A robot's two-finger gripper must hold light items from a playing card to a 60 mm box, and its fingers should wrap round what they press. Datum is the pivot on the finger's carrier, x along the finger to its tip, y away from the other finger. Two carrier plates, 17 mm apart, hold the root through 2.7 mm holes at (11, 1) and (11, 11); 6 mm posts stand at the pivot and behind it, and the crank's round end and a washer, both 9 mm across, sit on the pivot between the plates, so the root must start beyond x = 4.5. A 2.5 mm rubber pad is bonded to the gripping face and capped over the tip, which should come near x = 65. The finger is mounted 2.5 degrees toward its partner, so the tip must give almost 3 mm under 1 to 2 N before the pads lie flat. Grip force reaches 13 N, and about 48 N for a moment if the servo stalls. 1,000 a year.

To wrap round an object, the finger has two thin skins that converge at the tip, with cross ribs to keep them apart. Pressed in the middle, the front skin gives way and the tip curls inward. That needs a tough, rubbery plastic: TPU of 95 Shore A.

Skins are 1.5 mm and ribs 1.3 mm in the middle plane; the draft thins both by up to 0.2 mm toward the open sides. The finger runs from x = 5 to 65 and tapers from 21 mm deep at the root to 4.5 at the tip. Its height falls from 17 mm, which fills the gap between the plates, to 13. Tip stiffness and stall strength have to be tested.

All cells are open on both sides, so a plain two-part mould, split in the middle plane with 0.7 degrees of draft, forms them without slides. At the root, two 5 mm bosses on a web take the screws. The rest is cored out, because a solid block would sink as it cools.

CAD program (CadQuery, mm):

```python
"""Finger. Two skins and cross ribs in TPU of 95 Shore A, so that it curls round what it presses; parted on Z = 0."""

import math

import cadquery as cq

FINGER_H, FINGER_TIP_H = 17, 13
FINGER_ROOT, FINGER_BLOCK, FINGER_END, FINGER_FACE, FINGER_BACK = 5, 17, 65, -3.5, (17.5, 1)
FINGER_HOLES, FINGER_SKIN, FINGER_RIB, FINGER_DRAFT = [(11, 1), (11, 11)], 1.5, 1.3, 0.7
FINGER_RIBS, RIB_SLANT, FINGER_BOSS = (26, 35.5, 44.5, 52.5), 2, 5


def finger_back(x):
    return FINGER_BACK[0] + (FINGER_BACK[1] - FINGER_BACK[0]) * (x - FINGER_ROOT) / (FINGER_END - FINGER_ROOT)


def pocket(outline):
    """A core that widens by the draft, with sharp corners, from the parting plane up."""
    top = outline.offset2D(FINGER_H / 2 * math.tan(math.radians(FINGER_DRAFT)), "intersection")[0]
    return cq.Solid.makeLoft([outline, top.moved(cq.Location((0, 0, FINGER_H / 2)))])


walls = [(FINGER_BLOCK, 0)] + [(x, RIB_SLANT) for x in FINGER_RIBS] + [(FINGER_END - 2 * FINGER_SKIN, 0)]
finger = (
    cq.Workplane("XY")
    .polyline([(FINGER_ROOT, FINGER_FACE), (FINGER_END, FINGER_FACE), (FINGER_END, FINGER_BACK[1]), (FINGER_ROOT, FINGER_BACK[0])])
    .close()
    .extrude(FINGER_H / 2, taper=FINGER_DRAFT)
)

for (a, lean_a), (b, lean_b) in zip(walls, walls[1:]):
    a, b = a + FINGER_RIB / 2, b - FINGER_RIB / 2
    outline = (
        cq.Workplane("XY")
        .moveTo(a, FINGER_FACE + FINGER_SKIN)
        .lineTo(b, FINGER_FACE + FINGER_SKIN)
        .lineTo(b + lean_b, finger_back(b + lean_b) - FINGER_SKIN)
        .lineTo(a + lean_a, finger_back(a + lean_a) - FINGER_SKIN)
        .close()
    )
    finger = finger.cut(cq.Workplane(obj=pocket(outline.val())))

a, b = FINGER_ROOT + FINGER_SKIN, FINGER_BLOCK - FINGER_RIB / 2  # the root is cored out round two bosses on a web
reach = math.sqrt((FINGER_BOSS / 2) ** 2 - (FINGER_RIB / 2) ** 2)
for wall, side in ((a, -1), (b, 1)):
    web = FINGER_HOLES[0][0] + side * FINGER_RIB / 2
    corners = [
        (wall, FINGER_FACE + FINGER_SKIN),
        (web, FINGER_FACE + FINGER_SKIN),
        (web, finger_back(web) - FINGER_SKIN),
        (wall, finger_back(wall) - FINGER_SKIN),
    ][::-side]  # anticlockwise on both sides of the web
    outline = cq.Workplane("XY").moveTo(*corners[0]).lineTo(*corners[1])
    for x, y in FINGER_HOLES[::-side]:
        outline = outline.lineTo(web, y + side * reach).threePointArc((x + side * FINGER_BOSS / 2, y), (web, y - side * reach))
    outline = outline.lineTo(*corners[2]).lineTo(*corners[3]).close()
    finger = finger.cut(cq.Workplane(obj=pocket(outline.val())))

tip = (
    cq.Workplane("XZ")
    .polyline([(FINGER_BLOCK, FINGER_H / 2), (FINGER_END, FINGER_TIP_H / 2), (FINGER_END, FINGER_H / 2)])
    .close()
    .extrude(2 * FINGER_BACK[0], both=True)
)
finger = finger.cut(tip).mirror("XY", union=True)
holes = cq.Workplane("XY").pushPoints(FINGER_HOLES).circle(2.7 / 2).extrude(FINGER_H, both=True)

result = finger.cut(holes)
```
